A pluggable optical module needs a lid that closes its shell, holds its contents down and screens 10 GHz signals. In mm, x runs rearward from the cage's front edge, y from the centreline, z up from the opposite face.

- Shell walls end at z 7.3, x -10 to 44.5. Between them the shell is open 14.2 wide from x -3.3 to 10, 11 wide on to x 22.1 and 16.6 wide from there. The cage allows z 8.5 and 18.35 width; ahead of x 0, z 10.1 is allowed.
- M1.6 countersunk screws (head 2.8) at (-6.9, ±7.15) and (43.3, 0); the rear one meets a Ø3.2 boss at z 6.4.
- Board top z 6.25, from x 22.3; it may be touched at y 7.5 to 8.2 each side. A controller on it, centred at (30.2, 0), needs a hollow up to z 7.65, 6 mm square at z 7.3 and 5.6 at its top.
- Two LC ports, y ±3.125, need a ceiling at z 6.845 back to x -7. Ø2.9 barrels follow on z 4.5.
- Optics boxes, tops z 7.15, x -2.5 to 9.1, must not touch metal.
- Latch ears, y 6.3 to 7.5, top z 7.65, travel x 16.2 to 18.3.
- The card's rear end needs covering to about x 50.
- A 27 x 15 label must lie below the surface.
- 100,000 a year.

The lid combines thick and thin areas with many small seats, so I cast it in zinc and nickel plate it for contact with the shell. Every feature faces up or down, so an open-and-shut die is enough.

The plate is 1.2 mm thick and steps up to 2.8 mm at the head. Rails reach down to z 6.25 and locate the board. The rear boss meets the shell's boss at z 6.4, so the screw doesn't squeeze laminate. Screw heads sit 0.15 mm below the face, clear of the cage.

Over the optics a hollow to z 7.55 leaves 0.4 mm, room for a 0.5 mm insulating pad squeezed 20%. The two front screws are 50 mm from the rear one, far more than the 14.5 mm half wavelength at 10.3 GHz, so a groove down each side takes a conductive bead. Ribs also lap the seam. The latch ears get grooves 0.1 mm higher than they are; under the label recess the wall there is down to 0.6 mm. A tongue 13.7 mm wide covers the card to x 50.2.

CAD program (FreeCAD, mm):

```python
"""Cover."""

import math

import FreeCAD as App
import Part
from FreeCAD import Vector

WIDTH = 18.35
HEIGHT = 8.5
STOP_X = 48.2
SHOULDER_X = STOP_X - 29.6
SIDE = WIDTH / 2
SEAM_Z = 7.3
WALL_END = 44.5
HEAD_X = -10
HEAD_TOP = 10.1
TONGUE_END, TONGUE_W = 50.2, 13.7
TONGUE_T, TONGUE_ROOT = 0.65, 0.8  # thick enough to fill in the die and, at its root, to bear a knock
EDGE_R = 0.2
CORNER_R = 0.4
DRAFT = 1.5
PLAY = 0.1
SEAT_PLAY = 0.05
END_PLAY = 0.3
NOSE_X = -19.1
PORT = 4.69
PORT_PITCH = 6.25
AXIS_Z = 4.5
PORT_YS = (-PORT_PITCH / 2, PORT_PITCH / 2)
PORT_TOP = AXIS_Z + PORT / 2
CATCH_X = NOSE_X + 3.4
PORT_END = CATCH_X + 8.7
BARREL_D = 2.9
GASKET_X = PORT_END + 0.8
GROOVE_W = 11.3
GASKET_T = 1
FLANGE_X = GASKET_X + GASKET_T + PLAY
FLANGE_T = 0.8
RIB_X = FLANGE_X + FLANGE_T
ROOM_X, ROOM_W, ROOM_R = RIB_X + 1, 14.2, 0.65
BOX_X, BOX_L, BOX_W, BOX_H = -2.5, 11.6, 5.8, 5.3
LID_PAD_T, LID_PAD_SQUEEZE, BOX_GAP = 0.5, 0.1, 0.25  # the boxes are circuit ground, and touch no metal
CEILING_Z = AXIS_Z + BOX_H / 2 + LID_PAD_T - LID_PAD_SQUEEZE
CARD_W = 16.4
CARD_T = 1
CARD_Z = 5.25
CARD_X = 22.3
LEDGE_W, REAR_WALL, BOSS_D, CARD_GAP = 0.7, 1, 3.2, 0.15
CARD_TOP = CARD_Z + CARD_T  # the board's top, which is pressed up against the cover's rails
BOSS_Z = CARD_TOP + CARD_GAP
CONTROLLER_X, HOLLOW_W, PART_ROOM = 30.2, 6, 0.35  # hollow in the cover over the controller
SCREW_D, SCREW_HEAD, SCREW_HEAD_H, SCREW_SUNK, SINK_D, CLEAR_D = 1.6, 2.8, 1, 0.15, 3.1, 1.8
SCREW_RIM = SCREW_HEAD_H - (SCREW_HEAD - SCREW_D) / 2
BOSS_FLARE = 0.2  # the cover's boss widens round the rear screw's seat
FRONT_SCREW_X, FRONT_SCREW_Y, REAR_SCREW_X = -6.9, 7.15, 43.3
SCREWS = [  # x, y, the cover's face
    (FRONT_SCREW_X, -FRONT_SCREW_Y, HEAD_TOP),
    (FRONT_SCREW_X, FRONT_SCREW_Y, HEAD_TOP),
    (REAR_SCREW_X, 0, HEIGHT),
]
SLIDER_T = 0.3
LIFTER_END = 20.7
ARM_END = SHOULDER_X - END_PLAY
NOTCH_END = LIFTER_END + END_PLAY
TAB_Y = 6.3
KEEPER_W, KEEPER_TOP = 1.2, 7.65  # the latch ear rises into a groove of the cover, so a snag can't splay the latch
SPRING_D = 1.4
SPRING_L = 7.4
SPRING_X = ARM_END - SLIDER_T - SPRING_L
SPRING_Y = 6.9
SOCKET = SPRING_D + 2 * PLAY
SOCKET_WALL = 0.6
SOCKET_Y = SPRING_Y - SOCKET / 2
NECK_X, NECK_W = SPRING_X - SOCKET_WALL, 2 * (SOCKET_Y - SOCKET_WALL)
RIB_W, RIB_DEPTH, STEP_DEPTH = 0.7, 1.5, 0.6
BEAD_D, BEAD_SQUEEZE, BEAD_R = 0.5, 0.1, 0.5
BEAD_X, BEAD_FRONT_Y, BEAD_NECK_Y, BEAD_REAR_Y = GASKET_X + GASKET_T, (ROOM_W + SOCKET_WALL) / 2, (NECK_W + SOCKET_WALL) / 2, 8.5
BEAD_PATH = [(BEAD_X, GROOVE_W / 2), (BEAD_X, BEAD_FRONT_Y), (NECK_X + SOCKET_WALL / 2, BEAD_FRONT_Y), (NECK_X + SOCKET_WALL / 2, BEAD_NECK_Y),
             (NOTCH_END, BEAD_NECK_Y), (NOTCH_END, BEAD_REAR_Y), (WALL_END - SOCKET_WALL, BEAD_REAR_Y)]
STROKE = 1.8
LABEL_MARGIN = 0.3
LABEL_SUNK = 0.15
RATING_X, RATING_L, RATING_W = 26.6, 27, 15

ORIGIN = Vector(0, 0, 0)
X_AXIS, Y_AXIS, Z_AXIS = Vector(1, 0, 0), Vector(0, 1, 0), Vector(0, 0, 1)


def across(points):
    """A profile of x, z points, extruded over the cover's width."""
    wire = Part.makePolygon([Vector(x, -SIDE, z) for x, z in points + points[:1]])
    return Part.Face(wire).extrude(Vector(0, WIDTH, 0))


def upright(shape):
    """The vertical edges of a shape."""
    return [e for e in shape.Edges if abs(e.tangentAt(e.FirstParameter).z) > 0.99]


def tapered(length, width, h, r, taper):
    """A block centred on the origin that narrows upwards, its corners rounded with r at the foot."""
    inset = h * math.tan(math.radians(taper))
    a, b = length / 2, width / 2

    def wedge(a, b, da, db):
        solid = Part.makeWedge(-a, 0, -b, db - b, da - a, a, h, b, b - db, a - da)
        return solid.rotated(ORIGIN, X_AXIS, 90)

    if not r:
        return wedge(a, b, inset, inset)
    parts = [wedge(a, b - r, inset, 0), wedge(a - r, b, 0, inset)]
    for angle, sx, sy in ((0, 1, 1), (90, -1, 1), (180, -1, -1), (270, 1, -1)):
        corner = Part.makeCone(r, r - inset, h, ORIGIN, Z_AXIS, 90)
        parts.append(corner.rotated(ORIGIN, Z_AXIS, angle).translated(Vector(sx * (a - r), sy * (b - r), 0)))
    return parts[0].multiFuse(parts[1:]).removeSplitter()


def block(z, x0, x1, width, height, r=0, ys=(0,), taper=0):
    """Blocks from height z up, or down if height is negative, from x0 to x1, one on each y."""
    length, h = x1 - x0, abs(height)
    if taper:
        solid = tapered(length, width, h, r, taper)
    else:
        solid = Part.makeBox(length, width, h, Vector(-length / 2, -width / 2, 0))
        if r:
            solid = solid.makeFillet(r, upright(solid))
    if height < 0:
        solid = solid.rotated(ORIGIN, X_AXIS, 180)
    solids = [solid.translated(Vector((x0 + x1) / 2, y, z)) for y in ys]
    return solids[0] if len(solids) == 1 else Part.makeCompound(solids)


def strip(z, path, t, r, height):
    """A strip of thickness t, bent along the bead's path with the inside radius r."""
    (x0, y0), (_, y1), (x2, _), (_, y3), (x4, _), (_, y5), (x6, _) = path
    h = t / 2
    outside = [(x0 - h, y1 + h), (x2 + h, y1 + h), (x2 - h, y3 - h), (x4 + h, y3 - h), (x4 - h, y5 + h)]
    inside = [(x0 + h, y1 - h), (x2 - h, y1 - h), (x2 + h, y3 + h), (x4 - h, y3 + h), (x4 + h, y5 - h)]
    points = [
        (x0 - h, y0), outside[0], outside[1], inside[2], inside[3], outside[4], (x6, y5 + h),
        (x6, y5 - h), inside[4], outside[3], outside[2], inside[1], inside[0], (x0 + h, y0), (x0 - h, y0),
    ]
    solid = Part.Face(Part.makePolygon([Vector(x, y, z) for x, y in points])).extrude(Vector(0, 0, height))
    for corners, radius in ((outside, r + t), (inside, r)):
        edges = [
            e for e in upright(solid)
            if any(math.hypot(e.CenterOfMass.x - x, e.CenterOfMass.y - y) < 0.001 for x, y in corners)
        ]
        solid = solid.makeFillet(radius, edges)
    return solid


def both(y):
    return (-y, y)


# Plate with the raised head and the tongue over the card
plate = [(HEAD_X, SEAM_Z), (WALL_END, SEAM_Z), (WALL_END, HEIGHT), (0, HEIGHT), (0, HEAD_TOP), (HEAD_X, HEAD_TOP)]
cover = across(plate)
cover = cover.fuse(block(HEIGHT, WALL_END - 1, TONGUE_END, TONGUE_W, -TONGUE_ROOT, EDGE_R))
taper = [(WALL_END, HEIGHT - TONGUE_ROOT), (TONGUE_END, HEIGHT - TONGUE_ROOT), (TONGUE_END, HEIGHT - TONGUE_T)]
cover = cover.cut(across(taper)).removeSplitter()
rims = []
for edge in cover.Edges:
    middle = edge.CenterOfMass
    on_head = abs(middle.z - HEAD_TOP) < 0.001
    on_side = abs(middle.z - HEIGHT) < 0.001 and abs(abs(middle.y) - SIDE) < 0.001
    if on_head or on_side:
        rims.append(edge)
cover = cover.makeFillet(EDGE_R, rims)

# Recess of the rating label
half_l = RATING_L / 2 + LABEL_MARGIN
cover = cover.cut(block(HEIGHT, RATING_X - half_l, RATING_X + half_l, RATING_W + 2 * LABEL_MARGIN, -LABEL_SUNK, CORNER_R))

# Rails on the board, rear wall and boss, hollow over the controller
cover = cover.fuse(block(SEAM_Z, CARD_X, WALL_END, LEDGE_W, CARD_TOP - SEAM_Z, ys=both((CARD_W - LEDGE_W) / 2)))
cover = cover.fuse(block(SEAM_Z, WALL_END - REAR_WALL, WALL_END, CARD_W - LEDGE_W, BOSS_Z - SEAM_Z))
boss = Part.makeCone(BOSS_D / 2, BOSS_D / 2 + BOSS_FLARE, HEIGHT - TONGUE_T - BOSS_Z)
boss = boss.rotated(ORIGIN, Z_AXIS, 60)  # puts the cone's seam inside the rear wall
cover = cover.fuse(boss.translated(Vector(REAR_SCREW_X, 0, BOSS_Z)))
cover = cover.cut(block(SEAM_Z, CONTROLLER_X - HOLLOW_W / 2, CONTROLLER_X + HOLLOW_W / 2, HOLLOW_W, PART_ROOM, 1, taper=30))

# Ribs and a step that lap the seam and stiffen the plate; grooves for the beads and the latch ears
ribs = block(SEAM_Z, ROOM_X + ROOM_R, NECK_X - ROOM_R, RIB_W, -RIB_DEPTH, EDGE_R, both((ROOM_W - RIB_W) / 2 - PLAY), DRAFT)
cover = cover.fuse(ribs)
cover = cover.fuse(block(SEAM_Z, NECK_X + PLAY, CARD_X, NECK_W - 2 * PLAY, -STEP_DEPTH, ROOM_R, taper=DRAFT))
groove = strip(SEAM_Z, BEAD_PATH, BEAD_D + PLAY, BEAD_R - (BEAD_D + PLAY) / 2, BEAD_D - BEAD_SQUEEZE)
cover = cover.cut(groove).cut(groove.mirror(ORIGIN, Y_AXIS))
keepers = block(SEAM_Z, SPRING_X + SPRING_L - STROKE - END_PLAY, SHOULDER_X, KEEPER_W + 4 * PLAY,
                KEEPER_TOP + PLAY - SEAM_Z, EDGE_R, both(TAB_Y + KEEPER_W / 2))
cover = cover.cut(keepers)

# Ceilings of the ports, saddles on the barrels, and a hollow for the pads on the optics' boxes
cover = cover.fuse(block(SEAM_Z, HEAD_X + PLAY, PORT_END - PLAY, PORT - 2 * PLAY, PORT_TOP - SEAM_Z, ys=PORT_YS))
ties = block(SEAM_Z, PORT_END - 2 * PLAY, PORT_END + PLAY, BARREL_D, PORT_TOP - SEAM_Z, ys=PORT_YS, taper=DRAFT)
cover = cover.fuse(ties)  # ties each ceiling to its saddle
for x0, x1 in ((PORT_END, GASKET_X), (RIB_X + PLAY, ROOM_X)):
    cover = cover.fuse(block(SEAM_Z, x0, x1, BARREL_D, AXIS_Z + 0.4 * BARREL_D - SEAM_Z, ys=PORT_YS, taper=DRAFT))
for y in PORT_YS:
    barrel = Part.makeCylinder(BARREL_D / 2 + SEAT_PLAY, 2 * BARREL_D, Vector(RIB_X + BARREL_D, y, AXIS_Z), Vector(-1, 0, 0))
    cover = cover.cut(barrel)
hollow = block(SEAM_Z, BOX_X - BOX_GAP, BOX_X + BOX_L + BOX_GAP, PORT_PITCH + BOX_W + 2 * BOX_GAP, CEILING_Z - SEAM_Z, ROOM_R)
cover = cover.cut(hollow)

# Sunk seats of the screws
sunk = SCREW_SUNK + SCREW_RIM - (SINK_D - SCREW_HEAD) / 2
outline = [
    (0, -HEIGHT),
    (CLEAR_D / 2, -HEIGHT),
    (CLEAR_D / 2, -(SINK_D - CLEAR_D) / 2),
    (SINK_D / 2, 0),
    (SINK_D / 2, sunk + 1),
    (0, sunk + 1),
    (0, -HEIGHT),
]
seat = Part.Face(Part.makePolygon([Vector(x, 0, z) for x, z in outline])).revolve(ORIGIN, Z_AXIS, 360)
for x, y, top in SCREWS:
    cover = cover.cut(seat.translated(Vector(x, y, top - sunk)))

result = cover.removeSplitter()
Part.show(result)
```
